- Keeps a motor's front bearing in its seat when the shaft is pushed inward with 500 N.
- Bearing: 90 mm outside. Only the outer ring may be touched, and its shields begin inside 76 mm. Its rear face is the datum and stands 0.15 mm proud of the hub round it.
- Hub: four M5 threads on a 102 mm circle, at 45 degrees to the flange's sides.
- The winding's end turns begin 6 mm behind the datum, outside radius 55. Plate and screw heads share that space.
- The plate waits on the shaft while the bearing is pressed on. The shaft is 50 mm at its thickest there.
- Inside a sealed motor at about 110 °C; 3,000 a year.

A flat ring does the whole job, so it is laser-cut from S235, tumbled to take off burrs and zinc-plated.

The bore is 80 mm. It covers the outer ring from there to its edge and stays 2 mm clear of the shields all round. It also passes freely over the 50 mm shaft. The outside is 116 mm, which leaves 4.25 mm of steel beyond each 5.5 mm screw hole.

Thickness is 3.04 mm. Each screw takes 500 / 4 = 125 N, acting about 9 mm from where the ring presses. On a strip 20 mm wide that adds about 37 MPa to the clamping stress. Nearly 3 mm remains in front of the end turns. Low-headed screws fit in it; ordinary cap screws, 5 mm high, would reach in beside the wire. Because the bearing stands proud, the plate clamps the ring before it meets the hub.

The part in CadQuery (millimetres):

```python
"""Bearing plate."""

import cadquery as cq

PLATE_D = 116
PLATE_BORE = 80
PLATE_T = 3.04
PLATE_CIRCLE = 102
PLATE_HOLE = 5.5

result = (
    cq.Workplane("XY")
    .circle(PLATE_D / 2)
    .circle(PLATE_BORE / 2)
    .polarArray(PLATE_CIRCLE / 2, 45, 360, 4)
    .circle(PLATE_HOLE / 2)
    .extrude(PLATE_T)
)
```
